- Job: hold a card and code reader behind its window in the sloping front of a robot's head, and centre it there.
- Head: 1 mm painted steel, with a window of 60 x 46 mm. No screw may show outside. The flat face is 74 mm high; the window's centre lies 35 mm below its upper bend.
- Reader: a box of 64 x 50 mm, whose front must touch the back of the head's sheet. It has two ears on its long axis, with 3.4 mm holes 78 apart. The ears' front faces lie 1.5 mm behind the reader's front.
- The reader weighs 60 g and must come off from inside with a small spanner.
- Users press cards on the window with up to 20 N.
- Dry, indoors; 200 a year.

Datum for all positions: the window's centre.

The reader's ears stand 1.5 mm behind its front, so a flat frame 1.5 mm thick fills that step exactly: the front touches the head while the ears rest on the frame.

The opening is 64.6 x 50.6 mm, which leaves 0.3 mm round the reader. The studs centre it behind the window: the ears' 3.4 mm holes let it shift by only 0.2 mm. The window is smaller, so the gap can't be seen from outside.

Two M3 studs, pressed into holes at ±39 mm, take the ears and their nuts. The frame is spot-welded to the back of the head, so nothing shows in front. It is 116 long, to have metal for welds beyond the studs, and 62 high. Its upper edge lies 31 mm above the centre, 4 mm short of the bend, and 5.7 mm of metal remain above and below the opening. The 20 N press the reader against nuts and studs, a small load for M3.

Laser-cut DC01 welds well to the steel head and is coated with it, with the studs' threads masked. The studs are pressed in before the frame is welded on, since the head's sheet then covers their heads.

The part in build123d (millimetres):

```python
"""Reader frame. Spot-welded behind the window; its opening takes the reader's nose, and its studs centre the reader."""

from build123d import *

FRAME = 1.5
READER, READER_STUDS, READER_FRAME = (64, 50, 24), 78, (116, 62)
SIDES = (-1, 1)


def grid(across, along, x=0, y=0):
    """The corners of a rectangle about x, y; two points if one side is 0."""
    return sorted({(x + i * across / 2, y + k * along / 2) for i in SIDES for k in SIDES})


def holes(points, d):
    with BuildSketch() as pattern:
        with Locations(*points):
            Circle(d / 2)
    return pattern.sketch


with BuildPart() as plate:
    with BuildSketch():
        RectangleRounded(*READER_FRAME, 5)
        Rectangle(READER[0] + 0.6, READER[1] + 0.6, mode=Mode.SUBTRACT)
        add(holes(grid(READER_STUDS, 0), 3), mode=Mode.SUBTRACT)
    extrude(amount=-FRAME)

result = plate.part
```
